This arm carries one front wheel of the delivery robot and swings on a fixed 20 mm shaft, 107 mm behind the axle; 40 a year, one shape for both sides.

Datum: the arm's outer face, with the axle at x = 0. The axle has a 15 mm seat through 12 mm of metal. Behind it come a 4 mm torque plate (disc of 32 mm, with a tail 23.7 mm wide reaching x = 27) and a 7 mm nut, 21 mm across flats. The plate must not turn at 10 N m.

On the shaft there is 38.75 mm for the arm and the 1.5 mm flanges of two plastic bushes, 23 mm outside and 15 mm long. At x = 75, rubber buffers above and below have free faces 18 mm apart and want 1 mm of squeeze each. Hard stops meet the arm at x = 41.2.

A landing puts 1.3 kN upward on the wheel, up to 72 mm outboard of the datum. Road spray.

A load so far outboard twists the arm as well as bending it, so I mill it from solid 6061 and paint it.

Between shaft and axle it is 20 mm high, which squeezes each buffer by 1 mm, and 35 mm deep, which with both bush flanges leaves 0.75 mm of play on the shaft. At x = 35 the depth steps down to 16 mm, so that the torque plate and nut fit behind. That step is the weakest place: 16 x 22 mm, where 1.3 kN bends with 46 N m and twists with about 105 N m. Together that comes to some 145 MPa, about half of yield.

The plate lies in a pocket of its own outline, 4 mm deep with 0.15 mm round it, so its tail takes the torque and 12 mm of metal remains for the axle. The head is 44 mm high round the axle. The bushes press into one 23 mm bore with 5.5 mm of wall. The outline is symmetrical top to bottom, so the arm fits either side.

CAD program (CadQuery, mm):

```python
"""Front mount."""

import cadquery as cq

AXLE_WALL = 12
AXLE_LEAD_R = 7.7
TORQUE_R, TORQUE_TAIL, TORQUE_T = 16, 27, 4
CHANNEL_W = 24
MOUNT_L = 107
MOUNT_T, MOUNT_DEEP, MOUNT_STEP, MOUNT_HEAD, MOUNT_WAIST, MOUNT_HUB_R = AXLE_WALL + TORQUE_T, 35, 35, (-22, 32, 44), 20, 17  # the head: from, to, height
MOUNT_BUSH = (23, 15, 30, 1.5)


def torque_shape(grow=0):
    tail = (
        cq.Workplane("XY")
        .rect(TORQUE_TAIL + grow, CHANNEL_W - 0.3 + 2 * grow, centered=(False, True))
        .extrude(TORQUE_T)
        .edges("|Z and >X")
        .fillet(5 + grow)
    )
    return tail.union(cq.Workplane("XY").circle(TORQUE_R + grow).extrude(TORQUE_T))


def mount_shape():
    start, stop, height = MOUNT_HEAD
    head = (
        cq.Workplane("XY")
        .center((start + stop) / 2, 0)
        .rect(stop - start, height)
        .extrude(-MOUNT_DEEP)
        .edges("|Z")
        .fillet(5)
    )
    waist = cq.Workplane("XY").rect(MOUNT_L, MOUNT_WAIST, centered=(False, True)).extrude(-MOUNT_DEEP)
    hub = cq.Workplane("XY").center(MOUNT_L, 0).circle(MOUNT_HUB_R).extrude(-MOUNT_DEEP)
    return (
        head.union(waist)
        .union(hub)
        .edges("|Z")
        .filter(lambda e: abs(abs(e.Center().y) - MOUNT_WAIST / 2) < 0.01)
        .fillet(6.5)
    )


def make_front_mount():
    """A leading arm, with the axle at its head; its outer face lies on z = 0."""
    step = cq.Workplane("XY").box(100, 100, MOUNT_DEEP, centered=(False, True, False))
    mount = (
        mount_shape()
        .cut(step.translate((MOUNT_STEP - 100, 0, -MOUNT_T - MOUNT_DEEP)))
        .cut(torque_shape(0.15).translate((0, 0, -MOUNT_T)))
    )
    mount = mount.faces(">Z").workplane(origin=(0, 0, 0)).cskHole(15, 2 * AXLE_LEAD_R, 90)
    for side in (">Z", "<Z"):
        mount = (
            mount.faces(side)
            .workplane(origin=(MOUNT_L, 0, 0))
            .cskHole(MOUNT_BUSH[0], MOUNT_BUSH[0] + 1, 90)
        )
    return mount


result = make_front_mount()
```
